This is the middle body of a 2.9 kW servo motor. It holds the stator, carries its 45.1 N m peak torque at up to 100 °C, and joins the two end castings. Lengths run rearward from the motor's mounting face. The front flange meets it at 21 with a 163.99 mm spigot 14.5 long; the rear housing meets it at 85 with a 164 mm register 7 deep. Both joints keep out coolant to IP67. The stator is a ring of twelve loose steel segments, 164.24 mm across when closed, lying from 36 to 80, with grooves for two 6 mm pins at the bottom, at 47 and 69. Each end casting has four 9 mm screw holes, at (81, 45) in front and (81, −45) behind and every quarter turn on, and an 8.2 mm dowel hole, at (45, 81) in front and (−45, 81) behind. Nothing may pass the flange's 180 mm square. We need 8,000 a year.

Loose segments need squeezing from all round, so the frame is shrunk over them: its bore is 164.00 mm, 0.24 under the ring. Aluminium suits this, because it opens readily when heated and carries heat away.

I choose A380, pressure die-cast, as 8,000 a year pays for the die. Both ends and the bore are then turned. Round the stator, the wall is about 5 mm thick in front and a little thinner behind, through draft. Mean hoop stress stays under 0.24 / 164 × 71,000 = 104 MPa.

The bore narrows to 158 mm at 80, which gives the stator a shoulder. Eight ribs, 18 mm wide, take the M8 threads, 20 mm deep. Die pins core the ribs and their roots from both ends, which avoids thick metal.

The rear spigot has an O-ring groove. It is turned to 163.84 mm, because the shrink fit swells it by about 0.12 to suit the housing. The dowel holes are 7.98 mm and the stator pins' holes 5.98 mm, for a press fit. The stator pins' holes go right through the wall, and the shrink fit draws them oval, by about 3 × 104 / 71,000 × 6 = 0.026 mm. That is about all of the pins' interference, so the press fit alone won't keep coolant out. I therefore have the pins sealed from outside with wicking sealant once the frame has cooled on the stator; put on sooner, the seal would break as the holes change shape.

CAD program (CadQuery, mm):

```python
"""Frame. Drawn as turned, before it is shrunk on. The stator then swells its rear spigot to the housing's fit."""

import math
import cadquery as cq

PITCH = {3: 0.5, 4: 0.7, 6: 1.0, 8: 1.25, 12: 1.75}
TAP_DRILL = {3: 2.5, 4: 3.3, 6: 5.0, 8: 6.8, 12: 10.2}
DRILL_POINT = 140
LEAD_IN = 0.5
SPIGOT_SWELL = 0.12
PLAY = 0.04
STOCK = 0.6
LONG_DRAFT = 0.6
PIN_DRAFT = 1.6
SIDE = 180
BARREL_R = 87
RIB_OFFSET, RIB_W, RIB_EDGE_R, RIB_ROOT_R = 45, 18, 1.2, 1.5
TIE_OUT = 81  # the M8 tie screws lie in the ribs, this far out
TIE = 8
TIE_THREAD = 20
DOWEL_SEAT = 7.98
DOWEL_HOLE = 8
FRAME_FRONT, FRAME_REAR = 21, 85
SPIGOT_D = 164
SPIGOT_L = 6.5
SPIGOT_BORE = 158
O_GROOVE_W = 2.1
O_GROOVE_DEEP = 1.15
O_GROOVE_AT = 2
RIB_CORE_D, ROOT_CORE_D, ROOT_CORE_AT = 6.3, 5.4, (73, 48.5)
FRONT_BOSS_R = 50.5
SHEET, LAYERS, STACK_AT = 0.5, 88, 36
STATOR_PIN_SEAT = 5.98
STATOR_PINS_AT = (47, 69)
STACK = SHEET * LAYERS
STACK_END = STACK_AT + STACK


def slope(length, angle):
    return length * math.tan(math.radians(angle))


def pinwheel(x, y):
    return [(x, y), (-y, x), (-x, -y), (y, -x)]


FRONT_TIES, REAR_TIES = pinwheel(TIE_OUT, RIB_OFFSET), pinwheel(TIE_OUT, -RIB_OFFSET)
FRONT_ROOTS, REAR_ROOTS = pinwheel(*ROOT_CORE_AT), pinwheel(ROOT_CORE_AT[0], -ROOT_CORE_AT[1])
FRONT_DOWEL, REAR_DOWEL = REAR_TIES[1], FRONT_TIES[1]


def turned(*points):
    """An outline of (radius, z), revolved about Z."""
    return cq.Workplane("XZ").polyline(points).close().revolve(360, (0, 0, 0), (0, 1, 0))


def drilled_depth(size, thread):
    return thread + 3 * PITCH[size]


def blind_hole(d, depth, size=None, thread=0):
    """A drilled hole from z = 0 downward, with the drill's point and, if it is tapped, its thread."""
    mouth = [(size / 2, 0), (size / 2, -thread), (d / 2, -thread)] if size else [(d / 2, 0)]
    return turned((0, 0), *mouth, (d / 2, -depth), (0, -depth - slope(d / 2, 90 - DRILL_POINT / 2)))


def tapped_hole(size, thread):
    return blind_hole(TAP_DRILL[size], drilled_depth(size, thread), size, thread)


def holes(tool, places, face, from_front=False):
    """Copies of a hole at these places on the level z = face."""
    if from_front:
        tool = tool.rotate((0, 0, 0), (1, 0, 0), 180)
    return (
        cq.Workplane("XY", origin=(0, 0, face))
        .pushPoints(places)
        .eachpoint(lambda loc: tool.val().moved(loc), useLocalCoordinates=True)
    )


def cores(d, places, start, end):
    """Tapered holes that the die's pins leave, d across at z = start."""
    length = abs(end - start)
    pin = turned((0, 0), (d / 2, 0), (d / 2 - slope(length, PIN_DRAFT), length), (0, length))
    return holes(pin, places, start, from_front=end < start)


def body_outline():
    """The barrel, with ribs round the tie places out to the flange's edge."""
    return (
        cq.Sketch()
        .circle(BARREL_R)
        .push([(0, RIB_OFFSET), (0, -RIB_OFFSET)])
        .rect(SIDE, RIB_W)
        .push([(RIB_OFFSET, 0), (-RIB_OFFSET, 0)])
        .rect(RIB_W, SIDE)
        .reset()
        .clean()
        .vertices()
        .filter(lambda v: max(abs(v.X), abs(v.Y)) > SIDE / 2 - 0.01)
        .fillet(RIB_EDGE_R)
        .reset()
        .vertices()
        .filter(lambda v: abs(math.hypot(v.X, v.Y) - BARREL_R) < 0.01 and abs(v.Y) > 1)
        .fillet(RIB_ROOT_R)
        .reset()
    )


def spigot_waste(root, length, swell=0.0):
    """What is turned off round a spigot that starts at z = root, with its O-ring groove and lead-in."""
    r, floor, groove, end = (SPIGOT_D - PLAY - swell) / 2, (SPIGOT_D - PLAY) / 2 - O_GROOVE_DEEP, root + O_GROOVE_AT, root + length
    return turned((SIDE, root), (r, root), (r, groove), (floor, groove), (floor, groove + O_GROOVE_W), (r, groove + O_GROOVE_W),
                  (r, end - 1), (r - LEAD_IN, end), (FRONT_BOSS_R + 10, end), (FRONT_BOSS_R + 10, end + 2), (SIDE, end + 2))


def frame_casting():
    front, joint, end = FRAME_FRONT - STOCK, FRAME_REAR + STOCK, FRAME_REAR + SPIGOT_L + STOCK
    bore, spigot, middle = SPIGOT_D / 2 - STOCK / 2, SPIGOT_D / 2 + STOCK, (FRAME_FRONT + FRAME_REAR) / 2
    casting = (
        cq.Workplane("XY", origin=(0, 0, front))
        .placeSketch(body_outline())
        .extrude(joint - front, taper=LONG_DRAFT)
        .union(turned((0, joint), (spigot + 0.3, joint), (spigot, end), (0, end)))
        .cut(turned((0, front), (bore, front), (bore - slope(STACK_END - front, 1.2), STACK_END - STOCK),
                    (SPIGOT_BORE / 2 - 0.3, STACK_END - STOCK), (SPIGOT_BORE / 2 - 0.9, end), (0, end)))
    )
    # Pins from both ends meet in each rib and at its root
    for face in (front, joint):
        casting = casting.cut(cores(RIB_CORE_D, FRONT_TIES + REAR_TIES, face, middle))
        casting = casting.cut(cores(ROOT_CORE_D, FRONT_ROOTS + REAR_ROOTS, face, middle))
    return casting


r, end = SPIGOT_D / 2, FRAME_REAR + SPIGOT_L
# Front face, and the bore for flange and stator down to its shoulder
frame = frame_casting().cut(
    turned((SIDE, FRAME_FRONT), (r + LEAD_IN, FRAME_FRONT), (r, FRAME_FRONT + 1.2), (r, STACK_END), (SPIGOT_BORE / 2, STACK_END),
           (SPIGOT_BORE / 2, end + 1), (0, end + 1), (0, FRAME_FRONT - 1), (SIDE, FRAME_FRONT - 1))
)
frame = (
    frame.cut(spigot_waste(FRAME_REAR, SPIGOT_L, SPIGOT_SWELL))
    .cut(holes(tapped_hole(TIE, TIE_THREAD), FRONT_TIES, FRAME_FRONT, from_front=True))
    .cut(holes(tapped_hole(TIE, TIE_THREAD), REAR_TIES, FRAME_REAR))
    .cut(holes(blind_hole(DOWEL_SEAT, DOWEL_HOLE), [FRONT_DOWEL], FRAME_FRONT, from_front=True))
    .cut(holes(blind_hole(DOWEL_SEAT, DOWEL_HOLE), [REAR_DOWEL], FRAME_REAR))
)
# The stator pins' holes go right through. Shrinking draws them oval, so the pins are sealed with wicking sealant once the frame has cooled on the stator
frame = frame.cut(
    cq.Workplane("XZ").pushPoints([(0, z) for z in STATOR_PINS_AT]).circle(STATOR_PIN_SEAT / 2).extrude(SIDE)
)

result = frame
```
